- A dark strip closes the upright slit in a robot's white chest cover. It is for looks, and keeps dust out.
- Slit: on the centre line, from 390.4 to 579.6 mm above the robot's foot. It is 15 mm wide in the middle and narrows in two arcs to tips of 1.6 mm radius.
- Cover: painted ABS, 3.2 mm thick, curved. Its skin lies about 122 mm in front of the cover's rear edge at the slit's lower end, 139 at height 485 and 119 at the upper end.
- Behind the cover there is free room of at least 20 mm.
- It must not stand out in front, and no fixing may show.
- 30 a year, indoors.

The strip follows a curved chest and tapers to thin tips. At 30 a year that is a print, and resin gives the sharp edge that shows beside white paint. It is painted dark.

Its outline is the slit's, 0.3 mm smaller all round, so that it slides in from behind. The paint on the strip's flank and on the slit's edge takes about 0.05 mm each, and the errors of printing the strip and cutting the slit may take 0.1 mm each, 0.3 mm a side in all. A gap of 0.08 mm would make the joint a finer line, but it is up to 0.22 mm too tight, and the strip would bind. The front follows the chest's middle line 0.8 mm below the skin. A small error in forming the cover then shows as a slightly deeper or shallower recess, not as a ridge.

It is 6.2 mm deep from front to back. So it fills the rest of the 3.2 mm wall and stands out behind it, where adhesive can lie in the corner out of sight. It carries no load, so it needs no screws. But a plain strip can slide through the slit and stand out in front before the adhesive sets. So it has a flange behind the wall, 2 mm wider than the slit all round. The wall measures up to 3.7 mm from front to back where the chest slopes most, so the flange starts 3.8 mm behind the skin, and it runs to the strip's back. Even where the wall measures only 3.2 mm, the strip can come no more than 0.6 mm forward, and still lies 0.2 mm below the skin.

The part in build123d (millimetres):

```python
"""Slit insert."""

import functools
import math
from bisect import bisect
from itertools import accumulate
from build123d import *

CHEST_OUTLINE = [(100, 146), (122, 148), (189, 157), (254, 170), (320, 193), (387, 225), (455, 264), (490, 274), (550, 284), (580, 284),
                 (605, 272), (625, 247), (640, 211), (650, 155), (657, 92), (664, 60), (680, 45)]
COVER_TOP = [(620, 87), (640, 58), (651, 34), (660, 20), (678, 12)]
CHEST_ROWS = [(108, 129), (220, 133), (345, 138), (485, 141), (545, 133), (590, 113), *COVER_TOP]
BACK_ROWS = [(108, 94), (220, 97), (345, 104), (485, 118), (545, 116), (590, 104), *COVER_TOP]
BREAST_CREASE = [(0, 345), (79, 389), (143, 440), (193, 485), (235, 505), (300, 512)]  # the V: x, z
BELLY_SHARE, BREAST_RISE, CREASE_ROUND = 0.73, 75, 3  # share of the depth under the V; height over which the breast swells
CHEST_FULLNESS = 2.6
COVER_DRAFT = 0.025
SLIT = (392, 578, 15)  # from, to, width
GAP = 0.3  # a side, between strip and slit: room for paint and for the errors of printing and cutting
FLANGE, FLANGE_FRONT = 2, 3.8  # how much wider than the slit it is all round; how far behind the skin it starts


def polar(r, degrees, z=0.0):
    return Vector(r * math.cos(math.radians(degrees)), r * math.sin(math.radians(degrees)), z)


def between(rows, x):
    """The values at x on curves that pass through the rows (x, values...) and never overshoot them."""
    k = min(max(bisect([row[0] for row in rows], x) - 1, 0), len(rows) - 2)
    h = rows[k + 1][0] - rows[k][0]
    t, out = (x - rows[k][0]) / h, []
    for i in range(1, len(rows[0])):
        rate = [(rows[n + 1][i] - rows[n][i]) / (rows[n + 1][0] - rows[n][0]) for n in (max(k - 1, 0), k, min(k + 1, len(rows) - 2))]
        p, q = (2 * a * b / (a + b) if a * b > 0 else 0 for a, b in zip(rate, rate[1:]))
        out.append((1 + 2 * t) * (1 - t) ** 2 * rows[k][i] + t * (1 - t) ** 2 * h * p + t * t * (3 - 2 * t) * rows[k + 1][i] + t * t * (t - 1) * h * q)
    return out


def squircle(degrees, fullness):
    """A point of the unit oval: fullness 2 is an ellipse, more is squarer."""
    p = polar(1, degrees)
    size = (abs(p.X) ** fullness + abs(p.Y) ** fullness) ** (1 / fullness)
    return p.X / size, p.Y / size


@functools.cache
def cover_table(front):
    """A cover's heights and depths against the length along its middle line."""
    rows = CHEST_ROWS if front else BACK_ROWS
    run = [0, *accumulate(math.dist(a, b) for a, b in zip(rows, rows[1:]))]
    return [(s, *row) for s, row in zip(run, rows)]


def cover_point(front, s, angle, inset=0.0):
    """A point of a cover, drawn as the front one: s along the middle line, angle across from the seam at +x."""
    if inset:
        along = cover_point(front, s + 2, angle) - cover_point(front, s - 2, angle)
        across = cover_point(front, s, angle + 0.5) - cover_point(front, s, angle - 0.5)
        return cover_point(front, s, angle) + across.cross(along).normalized() * inset
    z, depth = between(cover_table(front), s)
    u, v = squircle(angle, CHEST_FULLNESS)
    x = u * between(CHEST_OUTLINE, z)[0] * (1 - COVER_DRAFT * v)
    if front:
        above = z - between(BREAST_CREASE, math.hypot(x, 8) - 8)[0]
        depth *= BELLY_SHARE + (1 - BELLY_SHARE) * math.tanh(CREASE_ROUND * math.log1p(math.exp(above / CREASE_ROUND)) / BREAST_RISE)
    return Vector(x, -depth * v, z)


def slit_outline(less=0.0):
    """Three points of the slit's right arc, which ends in round tips of 1.6 radius."""
    z0, z1, width = SLIT
    return [(1.6 - less, z0), (width / 2 - less, (z0 + z1) / 2), (1.6 - less, z1)]


def slit_face(less=0.0):
    a, b, c = (Vector(x, 0, z) for x, z in slit_outline(less))
    flip, tip = (lambda p: Vector(-p.X, 0, p.Z)), Vector(0, 0, a.X)
    return Face(Wire([Edge.make_three_point_arc(*p) for p in ((a, b, c), (c, Vector(0, 0, c.Z) + tip, flip(c)), (flip(c), flip(b), flip(a)), (flip(a), Vector(0, 0, a.Z) - tip, a))]))


middle = [p for s in range(230, 540, 15) if SLIT[0] - 25 < (p := cover_point(True, s, 90)).Z < SLIT[1] + 20]


def layer(front, rear, less):
    """What lies between two depths behind the skin, in the slit's outline made smaller by less."""
    face, back = ([Vector(-10, p.Y + depth, p.Z) for p in middle] for depth in (front, rear))
    with BuildPart() as piece:
        extrude(Face(Wire([Edge.make_spline(face), Edge.make_line(face[-1], back[-1]), Edge.make_spline(back[::-1]), Edge.make_line(back[0], face[0])])), 20, dir=(1, 0, 0))
        extrude(slit_face(less), 200, dir=(0, -1, 0), mode=Mode.INTERSECT)
    return piece.part


strip, flange = layer(0.8, 5, GAP), layer(FLANGE_FRONT, 7, -FLANGE)  # the strip ends inside the flange
with BuildPart() as piece:
    add(strip)
    add(flange)

result = piece.part
```
